Two of these go into each valve, 3,000 a year, one at each end of a fixed stainless hub in which a brass nut turns. Each lies loose between the hub's face, which has a 40 mm bore, and a brass shoulder 47 mm in diameter, inside a 48 mm recess. The nut's journal is 39.92 mm in diameter with two opposite flats, 38.4 mm across and 11 mm wide, that bring grease along the bore. Thrust is normally 5 kN and at worst 10.3 kN, at hand speed, for about 26 turns a stroke. Grease has to reach both faces wherever the piece happens to stop.

Both faces may slide, so the washer is bearing metal right through: hard-rolled phosphor bronze sheet, 1 mm thick, laser cut and tumbled.

It measures 40.5 x 47 mm, to clear the journal and match the shoulder. Less its pockets it bears on 415 mm²: 12 MPa at 5 kN and 25 MPa at 10.3 kN, which is moderate for greased bronze at hand speed.

Five half-round pockets of 2 mm radius, cut into the bore, hold grease against both faces. The odd number matters. With two opposite flats on the journal, one of five pockets always lies at a flat, whereas four or six could all miss. Behind each pocket 1.25 mm of metal remains.

The model, in CadQuery:

```python
"""Thrust washer."""

import cadquery as cq

HUB_BORE = 40
THRUST_T, THRUST_HOLE = 1, HUB_BORE + 0.5  # a bronze washer on each end of the hub
POCKET_R, POCKETS = 2, 5  # notches in its bore hold grease against both its faces; one always lies at a flat of the journal
COLLAR_D = 47

washer = (
    cq.Workplane("XY")
    .circle(COLLAR_D / 2)
    .circle(THRUST_HOLE / 2)
    .extrude(THRUST_T)
)
pockets = (
    cq.Workplane("XY")
    .polarArray(THRUST_HOLE / 2, 90, 360, POCKETS)
    .circle(POCKET_R)
    .extrude(THRUST_T)
)

result = washer.cut(pockets)
```
